On top of a robot's square column sits a camera head, and this plate joins the two. Datum: column axis.

Below it are four 20 mm posts at (±85, ±85) with M6 threads, and a 204 mm square sheet skin with M4 nuts on the axes, 90 mm out. Above it is the head's round foot, 162 mm across, held by three M4 screws from below on a 110 mm circle, at 90, 210 and 330 degrees. Two camera leads, 5 and 3 mm thick, pass up the middle.

The head is built and adjusted on this plate at the bench. The finished unit is then fixed to the column from above, without disturbing the head.

The head weighs 3.4 kg, and pushes and braking tip it with about 3 N m. The plate's edge shows and should cover the skin's. Ten a year; self-coloured, no paint.

The bench-built head decides the layout: every screw to the column must lie outside the 162 mm foot. The M4 heads, 90 mm from the axis, clear it by 4.5 mm, and the corner screws lie further out still.

The loads are small. On a 110 mm circle, 3 N m puts about 36 N on a screw. So I rout the plate from 12 mm ABS sheet, coloured through, with no tooling.

ABS creeps under a tight M6. The four corner holes are therefore bored 11 mm, with an 18 × 4 mm seat, for metal sleeves as long as the plate is thick. They carry the preload from screw head to post. The skin's M4 screws are only lightly tightened and get plain countersinks, so the top stays flush.

At 218 mm square it overhangs the skin by 7 mm on each side. A 25 mm hole passes both leads, and three 4.5 mm holes take the head's screws.

The part in CadQuery (millimetres):

```python
"""Column top plate."""

import cadquery as cq

SLAB = 12  # the plate's thickness
CLEAR = {3: 3.4, 4: 4.5, 5: 5.5, 6: 6.6, 8: 9}
SINK = {4: 9, 6: 13.5}  # countersinks for ISO 10642
LIMITER_D = 11
LIMITER_HEAD_D = 18
LIMITER_HEAD = 4
HEM_BOLT = 12
COLUMN = 204
COLUMN_POSTS = 170
TOP_PLATE = 218
HEAD_PCD = 110
HEAD_HOLE = 25

plate = (
    cq.Workplane("XY")
    .box(TOP_PLATE, TOP_PLATE, SLAB, centered=(True, True, False))
    .edges("|Z")
    .fillet(3)
    .faces(">Z")
    .workplane()
    .hole(HEAD_HOLE)
    .faces(">Z")
    .workplane()
    .polarArray(HEAD_PCD / 2, 90, 360, 3)
    .hole(CLEAR[4])
    .faces(">Z")
    .workplane()
    .rarray(COLUMN_POSTS, COLUMN_POSTS, 2, 2)
    .cboreHole(LIMITER_D, LIMITER_HEAD_D, LIMITER_HEAD)
    .faces(">Z")
    .workplane()
    .polarArray(COLUMN / 2 - HEM_BOLT, 0, 360, 4)
    .cskHole(CLEAR[4], SINK[4], 90)
)

result = plate
```
